- Blind cover for the rear end of an air cylinder; it also carries the rubber pad on which the piston lands.
- Datum: outer face, depths measured inward.
- The body's seat is 18 mm in diameter to 0.8 mm depth, then cones at 30° a side to 17 mm. An 18 mm circlip backs the datum face.
- A 2 mm air hole in the seat wall starts at 5.0 mm depth and must stay open.
- Seals to the 17 mm seat with a 14.5 × 1.5 O-ring.
- Pad: 12 mm diameter, 3.1 mm high, with a 12.8 mm bead 1 mm high at its foot. It must stand 1.1 mm proud and stay in place without glue.
- Outward load 340 N at 15 bar; the piston presses the pad with up to 226 N.
- The outer face is open to room air, which may be damp; 0 to 50 °C.
- 5,000 covers a year.

The air hole limits the height: 4.9 mm stops just short of it. Within that, a recess 2 mm deep leaves the pad 1.1 mm proud and a solid floor of 2.9 mm.

The recess is 12 mm wide at the mouth and 12.8 mm over its lower 1 mm. The pad's bead snaps into this undercut and holds it without glue. The undercut lies directly inside the O-ring groove, whose root is 14.6 mm, so only 0.9 mm of wall remains there. I use steel for that thin wall; pressure alone would allow aluminium.

Free-cutting 11SMnPb30 turns cleanly, with recess and groove cut on the bar before parting off. Zinc plating protects it from damp air. The O-ring is squeezed 20% between its groove and the 17 mm seat. The 16.9 mm spigot centres the cover in the 17 mm seat, the cone behind the 17.8 mm flange stops it from going in too far, and pressure presses it onto the circlip.

The part in build123d (millimetres):

```python
"""Head cover."""

from math import radians, tan
from build123d import *

EDGE = 0.3                                      # usual chamfer
LEAD_IN = 30                                    # cones that seals enter
SEAT_D = 18
STEP_D = 17
COVER_PLAY = 0.1
FLANGE_D = SEAT_D - 0.2
FLANGE_T = 0.8
HEAD_COVER_H = 4.9
ORING_ROOT = 14.6
ORING_GROOVE = 2
ORING_AT = 2.2
PAD_D = 12
PAD_SUNK = 2
PAD_BEAD_D = 12.8
PAD_BEAD_H = 1
UP = (Align.CENTER, Align.CENTER, Align.MIN)


def lead(wide, narrow):
    """The length of a lead-in between two diameters."""
    return (wide - narrow) / 2 / tan(radians(LEAD_IN))


def turned(profile):
    """A solid of revolution about z from (diameter, z) corners."""
    with BuildPart() as solid:
        with BuildSketch(Plane.XZ):
            Polygon(*[(d / 2, z) for d, z in profile], align=None)
        revolve(axis=Axis.Z)
    return solid.part


def groove(root, outside, start, width):
    return turned([(root, start), (outside, start), (outside, start + width), (root, start + width)])


def cover_blank(height):
    """Coned flange, spigot and O-ring groove; z = 0 is the outer face."""
    spigot = STEP_D - COVER_PLAY
    with BuildPart() as cover:
        add(turned([(0, 0), (FLANGE_D, 0), (FLANGE_D, FLANGE_T), (spigot, FLANGE_T + lead(FLANGE_D, spigot)),
                    (spigot, height), (0, height)]))
        chamfer(cover.edges().sort_by(Axis.Z)[-1], EDGE)
        add(groove(ORING_ROOT, STEP_D, ORING_AT, ORING_GROOVE), mode=Mode.SUBTRACT)
    return cover.part


with BuildPart() as cover:
    add(cover_blank(HEAD_COVER_H))
    with Locations((0, 0, HEAD_COVER_H - PAD_SUNK)):   # undercut recess for the cushion
        Cylinder(PAD_D / 2, PAD_SUNK, align=UP, mode=Mode.SUBTRACT)
        Cylinder(PAD_BEAD_D / 2, PAD_BEAD_H, align=UP, mode=Mode.SUBTRACT)

result = cover.part
```
